- Sets how hard the inner ring of a robot joint's output bearing is clamped.
- Datum: the flange's seat face, z = 0. The seat is flat from 100 to 106 mm diameter, round a 100 mm spigot.
- The bearing's inner ring, 100 mm bore and nominally 8 mm wide, stands above it.
- A disc screwed to the flange closes the space at z = 8.16 mm.
- The ring must be squeezed by 0.04 mm. Bearing widths and turned depths vary by about a tenth of a millimetre.
- The arm bends the joint with up to 600 N·m across the bearing, when the next joint's brake stops it.
- Grease, no water. 120 a year.

The space is 8.16 mm high and the ring 8 mm wide, so a nominal shim of 0.2 mm makes the stack 8.20 mm and gives the 0.04 mm squeeze. Holding widths and depths to hundredths would be slow. Instead each ring and the space it goes into are measured, and the ring gets the foil, between 0.15 and 0.35 mm, that makes the stack 0.04 mm higher than the space.

The shape is a plain ring. Its bore is 100.3 mm, so it drops over the spigot with 0.15 mm a side and can't ride up on it. Outside it ends at 106 mm, with the seat.

Bending puts up to 600,000 / (π × 51.6²) = 72 N on each millimetre of the ring's circumference. Over 2.85 mm of width that is about 25 MPa, harmless for stainless steel. 304 is sold as foil in these steps and doesn't rust in store. The laser cuts every thickness from the same outline.

The model, in FreeCAD:

```python
"""Large inner shim."""

import FreeCAD as App
import Part
from FreeCAD import Vector

SHIM_T = 0.2

ring_r = 50
inner = ring_r + 0.15
outer = ring_r + 3
width = SHIM_T

ring = Part.makeCylinder(outer, width).cut(Part.makeCylinder(inner, width))

result = ring
Part.show(result)
```
